- End wall of a busway starter's box, with the handle's bearing plate and one hanging point.
- Datum: y back from the cover's front face, z up from the cover's lower edge, in mm.
- Box: a U of 1.5 mm sheet, inner faces at z 3.5, z 221.5 and y 140.5, inner corner radius 2, front edge at y 3.
- Handle hub, 26 mm, at y 66, z 141, in a 26.3 mm hole in a 3 mm plate on the wall's inside.
- 5 mm rivet tails (y, z): 24, 146; 25.8, 204.8; 23.4, 164.1; 49.7, 124.7; 62, 58.
- 4 mm rivets: hanger at 132, 188 and 132, 205; clamp bracket at 100, 24 and 130, 24.
- Loads: 240 N on the hanger. A 150 N pull at 106 mm puts 150 x 106 / 23 = 690 N on the stop rivet at 49.7, 124.7.
- Dry rooms; 1,500 a year.

This wall closes the open end of a U, so it needs flanges on the three sides where the U has walls. Each is 14 mm deep, which gives the spot welds a flat strip. The front edge stays plain, as the cover closes over it.

It is laser-cut from 1.5 mm DC01, bent three times and painted with the welded box. The rear corners are notched 3.5 mm. The flanges then fold without meeting, and the wall clears the box's 2 mm inner radius.

The hub hole is 27 mm, larger than the bearing plate's 26.3 mm, as the hub should run on the thick plate and not on thin sheet. 5 mm rivets in two 5.1 mm holes let the plate sit 0.1 mm off. A 26.4 mm hole would stand back only 0.05 mm a side, and the hub could then rub on the sheet; 27 mm leaves 0.35 mm a side. Rivet holes are 0.1 mm over their rivets, to hold the mechanism's pivots in place. A coat of paint 0.06 mm thick would take 0.12 mm off them and keep the rivets out, so they are plugged for painting.

Even if the wall alone took the stop rivet's 690 N, the pressure in its hole would be 690 / (5 x 1.5) = 92 MPa, which mild steel stands.

CAD program (FreeCAD, mm):

```python
"""Handle end."""

import FreeCAD as App
import Part
from FreeCAD import Vector
from math import cos, radians, sin

SKIN = 1.5
BEND_R = 2
HEIGHT = 225
BOTTOM = 2
TOP = 223
FRONT = 3
BACK = 142
MID = HEIGHT / 2
END_FLANGE = 14
HANGER_RIVETS = [(132, 205), (132, 188)]
CLAMP_RIVETS = [(100, 24), (130, 24)]
GUIDE_AT = (62, 58)
AXIS = (66, 141)
HUB_D = 26
STOP_R = 23
STOP_ANGLE = 225
NOTCH_ANGLE = 54
SHOULDER_D = 7
TAIL_HOLE = 5.1
RIVET_HOLE = 4.1
LATCH_AT = (24, 146)
LATCH_ANGLE = 120
SPRING_EYE = 5


def polar(r, angle, at=(0, 0)):
    return (at[0] + r * cos(radians(angle)), at[1] + r * sin(radians(angle)))


def shifted(points, by):
    return [(x + by[0], y + by[1]) for x, y in points]


STOP_AT = polar(STOP_R, STOP_ANGLE, AXIS)
PAWL_AT = polar(70, NOTCH_ANGLE + 90, polar(28, NOTCH_ANGLE, AXIS))
LATCH_STOP = polar(SPRING_EYE + SHOULDER_D / 2, LATCH_ANGLE - 90, polar(16, LATCH_ANGLE, LATCH_AT))
PIVOTS = [LATCH_AT, PAWL_AT, LATCH_STOP, STOP_AT]


def bores(part, d, depth, places):
    """Holes down from each place in the part."""
    return part.cut([Part.makeCylinder(d / 2, depth, Vector(x, y, z - depth)) for x, y, z in places])


def flange(length, at, angle):
    """Bend and upright wall along one edge of the sheet; angle is the way it faces."""
    corner = BEND_R + SKIN

    def on_bend(r, a):
        x, z = polar(r, a, (0, corner))
        return Vector(x, 0, z)

    outer = Part.Arc(on_bend(corner, -90), on_bend(corner, -45), on_bend(corner, 0))
    inner = Part.Arc(on_bend(BEND_R, 0), on_bend(BEND_R, -45), on_bend(BEND_R, -90))
    top_out, top_in = Vector(corner, 0, END_FLANGE), Vector(BEND_R, 0, END_FLANGE)
    profile = Part.Wire([
        outer.toShape(),
        Part.makeLine(on_bend(corner, 0), top_out),
        Part.makeLine(top_out, top_in),
        Part.makeLine(top_in, on_bend(BEND_R, 0)),
        inner.toShape(),
        Part.makeLine(on_bend(BEND_R, -90), on_bend(corner, -90)),
    ])
    wall = Part.Face(profile).extrude(Vector(0, length, 0))
    place = App.Placement(Vector(at[0], at[1], 0), App.Rotation(Vector(0, 0, 1), angle))
    return wall.transformed(place.toMatrix())


def end_wall(places):
    """A wall with three flanges that are spot-welded into the box; x is the brief's y, y = 0 is at the brief's z 112.5, and z is inward."""
    half, rear, corner = (TOP - BOTTOM) / 2 - SKIN, BACK - SKIN, BEND_R + SKIN
    x, y = rear - corner, half - corner
    wall = Part.makeBox(x - FRONT, 2 * y, SKIN, Vector(FRONT, -y, 0))
    wall = wall.multiFuse([
        flange(x - FRONT, (x, y), 90),
        flange(x - FRONT, (FRONT, -y), -90),
        flange(2 * y, (x, -y), 0),
    ]).removeSplitter()
    for d, points in places:
        wall = bores(wall, d, SKIN, [(px, py, SKIN) for px, py in points])
    return wall


# The hub runs in the bearing plate, so its hole here stands well back
sets = [(HUB_D + 1, [AXIS]), (TAIL_HOLE, [*PIVOTS, GUIDE_AT]), (RIVET_HOLE, HANGER_RIVETS + CLAMP_RIVETS)]

result = end_wall([(d, shifted(points, (0, -MID))) for d, points in sets])
Part.show(result)
```
